Beans jump when a hand grinder cracks them. We need a cover over the rear half of its bowl; the front half stays free for pouring.

Take the centre of the bowl's rim face as datum, x along the crank shaft and y to the rear. The rim is 152 mm across outside and 130 mm inside. It has M3 holes at 72.3 mm radius, at 35, 90 and 145° from x.

A 10 mm spindle turns upright through the centre. An iron arch crosses above along x, 15 mm thick, with an inside radius of 75 mm about a point 31.5 mm below the rim. Its feet stand on the rim from x = ±69 outward, within y = ±26.5.

The only load is a hand leaning on it or wiping it. Dry kitchen, coffee oils. Quantity: 1,500 a year.

A light shell is enough here, and it must slip under the arch. I press a half dome from DC01 drawing steel, 0.91 mm thick, then trim, pierce and paint it. At 1,500 a year one simple forming tool pays, and a laser can cut the blank.

The dome has a radius of 73.5 mm about the arch's own centre, so the gap is an even 1.5 mm. It springs from the rim close to the bowl's inner edge, and a flat flange runs out to the rim's full 76 mm radius. The root has a 3 mm bend, which leaves the flange flat under the screw heads. The screw holes are 3.4 mm.

The front edge lies 9 mm forward of the centre line, just past the arch. A 13 mm hole clears the spindle by 1.5 mm all round. The flange is cut away at the feet, with 1.5 mm to spare behind them.

CAD program (CadQuery, mm):

```python
"""Cover."""

import math
import cadquery as cq

RIM_D = 152
EAR_HALF = 26
RIM_SCREW_R = 72.3
COVER_ANGLES = (35, 90, 145)  # screws in the back of the rim
DOME_R, COVER_T, COVER_BEND, COVER_FRONT, COVER_HOLE, COVER_SCREW_HOLE = 73.5, 0.91, 3, 9, 13, 3.4
ARCH_R = 75
ARCH_Z = -31.5


def polar(r, angle):
    return r * math.cos(math.radians(angle)), r * math.sin(math.radians(angle))


COVER_SCREWS = [polar(RIM_SCREW_R, a) for a in COVER_ANGLES]


def dome(under, reach):
    """All that lies below the cover's top face (under = 0) or its underside (under = COVER_T)."""
    r, z = DOME_R - under, COVER_T - under
    bend = COVER_BEND + under
    # centre of the bend between the dome and the flat rim
    bend_z = z + bend
    bend_x = math.sqrt((r + bend) ** 2 - (bend_z - ARCH_Z) ** 2)
    # where the bend meets the dome
    share = r / (r + bend)
    meet = (bend_x * share, ARCH_Z + (bend_z - ARCH_Z) * share)
    return (
        cq.Workplane("XZ")
        .moveTo(reach, z)
        .lineTo(bend_x, z)
        .tangentArcPoint(meet, relative=False)
        .tangentArcPoint((0, ARCH_Z + r), relative=False)
        .lineTo(0, -10)
        .lineTo(reach, -10)
        .close()
        .revolve(360, (0, 0, 0), (0, 1, 0))
    )


x, y = ARCH_R - 10, EAR_HALF + 2  # trimmed round the frame's feet
corner_r = 3
outline = (
    cq.Workplane("XY")
    .moveTo(x, -COVER_FRONT)
    .lineTo(x, y - corner_r)
    .tangentArcPoint((x + corner_r, y), relative=False)
    .lineTo(RIM_D, y)
    .lineTo(RIM_D, RIM_D)
    .lineTo(-RIM_D, RIM_D)
    .lineTo(-RIM_D, y)
    .lineTo(-x - corner_r, y)
    .tangentArcPoint((-x, y - corner_r), relative=False)
    .lineTo(-x, -COVER_FRONT)
    .close()
    .pushPoints([(0, 0)])
    .circle(COVER_HOLE / 2)
    .pushPoints(COVER_SCREWS)
    .circle(COVER_SCREW_HOLE / 2)
    .extrude(DOME_R)
)

cover = dome(0, RIM_D / 2).cut(dome(COVER_T, RIM_D)).intersect(outline)

result = cover
```
